The plate carrier of a benchtop washer runs on a round stainless rail, 7.95 mm in diameter, by way of two of these parts, 156 mm apart. That makes 3,000 a year. The rail is screwed down at both ends before the carrier is set on it from above.

Measured from the rail's axis, the carrier's underside is 12.5 mm up, with two M3 clearance holes 8 mm apart along the rail. There is 11 mm of room to either side, and the deck is 8.5 mm below.

The rail's end screws are the carrier's stops. Their heads stand 3.5 to 7.5 mm above the axis. At home, the front head's near face is 9 mm from the middle of the front part, and the carrier must stop 1 mm past home.

One part bears up to 7 N while a plate is pressed in. The carrier also shakes at 15 Hz, 1 mm either way. Salt buffer drips here, so no grease.

Acetal slides dry on stainless steel and isn't harmed by salt buffer. The part is a small block, milled with its outline and rail seat in one set-up, so the two stay true to each other.

The seat is a half round, 8 mm across and open downward, because the carrier comes from above onto a rail that is already fixed. Its legs reach 2.5 mm below the rail's axis and guide it sideways. The play is 8 - 7.95 = 0.05 mm, which over 156 mm lets the carrier turn by only 0.02°.

The end face meets the screw head, so the stop sets the length: 2 x (9 - 1) = 16 mm. Over the seat, 7 N gives 7 / (8 x 16) = 0.05 MPa, a very light load for acetal. A width of 14 mm leaves legs 3 mm thick. Two M3 threads enter from the top, with 8.5 mm of material above the rail.

CAD program (CadQuery, mm):

```python
"""Saddle."""

import cadquery as cq

FIT = 0.05  # the rail is this much thinner than its seat
T = 2
WING = 79
RAIL_Z = 64.5
RAIL_D = 8
SADDLE = (14, 16)
SADDLE_HOLES = (-4, 4)

SADDLE_Z = (-2.5, WING - T - RAIL_Z)

slot = (
    cq.Workplane("XZ")
    .center(0, -5 - FIT / 2)
    .slot2D(10 + RAIL_D, RAIL_D, 90)
    .extrude(SADDLE[1], both=True)
)

saddle = (
    cq.Workplane("XY", origin=(0, 0, SADDLE_Z[0]))
    .box(SADDLE[0], SADDLE[1], SADDLE_Z[1] - SADDLE_Z[0], centered=(True, True, False))
    .cut(slot)
    .faces(">Z")
    .workplane(origin=(0, 0, SADDLE_Z[1]))
    .pushPoints([(0, y) for y in SADDLE_HOLES])
    .hole(3, SADDLE_Z[1])  # M3
)

result = saddle
```
